- Two equal shells enclose the sides, roof and floor of a vacuum oven's room; this is one of them. Yearly need: 600.
- The room is 305 mm wide and high. The shells meet on its vertical middle plane.
- Datum: the rear face of the front ring. The ring's opening is 305 mm square with R6 corners. The back plate starts 446 mm behind the datum.
- Outside, ribs 50 mm wide cross every wall, with centres 152 and 308 mm behind the datum.
- Two heated plates are pressed on the outside of each wall and need a flat seat. Each is 275 mm long across the wall, centred on its width, and 100 mm wide; they lie 18 to 118 and 342 to 442 mm behind the datum.
- Load: 0.1013 MPa from outside, with walls up to about 250 °C. Quick heating adds stress of its own.
- Inside: water vapour and nitrogen; wiped with alcohol. All joints must be vacuum tight, and welding time is scarce.

Vapour, heat and tight welds point to stainless 304. A C-shape, laser cut and folded twice, needs only two long seams for the whole room, and they lie in flat wall, away from the corners. A single closed wrap would shut round the brake's punch. The seams pass under the plates on roof and floor, where a bead outside would lift them. So they are welded all along inside and ground flush, and only stitched outside, clear of plates and ribs.

The longest span between ring and rib is 152 - 25 = 127 mm. At 5 mm the wall sees 0.1013 x 127² / (2 x 5²) = 33 MPa. At 3 mm it would be 91 MPa, which leaves little for heating stress in hot 304.

The inside radius is 6 mm, to run flush into the ring's corners. Outside that makes R11, so a 315 mm wall keeps 293 mm of flat, enough for the 275 mm plates. The length is 446 mm, with plain square ends for welding. The part is symmetrical, so the same piece turned round makes the other side. It is passivated after welding.

The part in build123d (millimetres):

```python
"""Chamber half. The origin is on the room's axis, 223 mm behind the datum; +Y points to the front ring, and the open side faces -X."""

from itertools import pairwise
from build123d import *

ROOM = 305
ROOM_DEPTH = 457
WALL = 5
WALL_R = 6
RIM_T = 11
HALF = ROOM / 2 + WALL
SHELL_L = ROOM_DEPTH - RIM_T
SIDES = (-1, 1)
Z = Vector(0, 0, 1)


def folded(plane, line, t, length, r=None):
    """Sheet folded square along a mid-line with inside radius r (one thickness as a rule), centred on the plane."""
    line = [Vector(at) for at in line]
    normals = [Z.cross(b - a).normalized() * t / 2 for a, b in pairwise(line)]
    shifts = [normals[0], *[a + b for a, b in pairwise(normals)], normals[-1]]
    right, left = ([at + s * shift for at, shift in zip(line, shifts)] for s in SIDES)
    with BuildPart() as p:
        with BuildSketch(plane) as section:
            Polygon(*right, *reversed(left), align=None)
            for i, (a, b) in enumerate(pairwise(normals), 1):
                inner, outer = (left, right) if a.cross(b).Z > 0 else (right, left)
                fillet(section.vertices().sort_by_distance(inner[i])[0], r or t)
                fillet(section.vertices().sort_by_distance(outer[i])[0], (r or t) + t)
        extrude(amount=length / 2, both=True)
    return p.part


m = HALF - WALL / 2

result = folded(Plane.XZ, [(0, -m), (m, -m), (m, m), (0, m)], WALL, SHELL_L, WALL_R)
```
